In a self-rolling toy ball, this shaft ties the last gear to a hub outside the gearbox. It stands still while the ball turns round it at 300 rpm. Positions are along the axle from the ball's centre.

- Inner bearing: a 2.2 mm blind hole in the plastic case, from 5.3 to 2.4 mm.
- Outer bearing: a 3.2 mm hole in the lid, from 13.4 to 14.4.
- Two other wheels pass close by: one 2.1 mm from the axis between 5.8 and 7.3, one 1.7 mm from it between 7.7 and 9.5.
- The plastic gear is pressed on from the inner end. Its 2.92 mm bore starts at 10.3, and the bore's outer end must stop at 12.5. From there to 13.1 the gear has a recess 5.2 mm across.
- The plastic hub slides on from outside, from 14.8 to 19.1, and must not turn on the shaft.
- Worst torque: 80 mN m, when the toy's frame lands on the floor.
- Make 200,000 a year.

Two diameters and a collar would mean turning most of a thick bar into chips. At 200,000 a year, heading from wire is cheaper: the tip is extruded, the collar upset and the flat shaved.

The main diameter is 3.0 mm, running in the lid's 3.2 mm hole. From 9.9 mm inward it drops to 2.0 mm, because the nearer wheel passes 1.7 mm from the axis. The thin tip clears it by 0.7 mm; the full diameter would leave only 0.2 mm. The tip carries no torque.

A collar, 4.6 mm across and 0.7 mm thick, stops the gear at 12.5 mm and stays 0.2 mm short of the lid. The gear's seat gets a knurl to grip the plastic, 3.0 mm over its crests, so 0.08 mm larger than the bore. The program draws this seat plain.

From 14.5 mm to the end at 18.8 a flat, 0.5 mm deep, drives the hub. Even if only the 2.5 mm circle beside the flat counts, 80 mN m gives 16 × 80 / (π × 2.5³) = 26 MPa, which is low for steel.

The part in CadQuery (millimetres):

```python
"""Output shaft."""

import cadquery as cq

OUTPUT_X = (10.3, 12.5, 13.1)  # back, seat of the shaft's collar, end of the teeth
PIN_X = 2.6
SHAFT_D, TIP_D, COLLAR_D, COLLAR_T = 3.0, 2.0, 4.6, 0.7
SHAFT_END = 18.8
FLAT_X = 14.5
FLAT_DEPTH = 0.5
SHAFT_CHAMFER = 0.3
SHOULDER_X = OUTPUT_X[0] - 0.4  # the thin tip passes the rims of both wheels
OUTPUT_PROFILE = [(0, PIN_X), (TIP_D / 2 - SHAFT_CHAMFER, PIN_X), (TIP_D / 2, PIN_X + SHAFT_CHAMFER), (TIP_D / 2, SHOULDER_X),  # as (radius, z)
                  (SHAFT_D / 2 - SHAFT_CHAMFER, SHOULDER_X), (SHAFT_D / 2, SHOULDER_X + SHAFT_CHAMFER), (SHAFT_D / 2, OUTPUT_X[1]),
                  (COLLAR_D / 2, OUTPUT_X[1]), (COLLAR_D / 2, OUTPUT_X[1] + COLLAR_T), (SHAFT_D / 2, OUTPUT_X[1] + COLLAR_T),
                  (SHAFT_D / 2, SHAFT_END - SHAFT_CHAMFER), (SHAFT_D / 2 - SHAFT_CHAMFER, SHAFT_END), (0, SHAFT_END)]

shaft = cq.Workplane("XZ").polyline(OUTPUT_PROFILE).close().revolve(360, (0, 0), (0, 1))
flat = (
    cq.Workplane("XY")
    .box(SHAFT_D, SHAFT_D, SHAFT_END, centered=(False, True, False))
    .translate((SHAFT_D / 2 - FLAT_DEPTH, 0, FLAT_X))
)  # drives the hub

result = shaft.cut(flat)
```
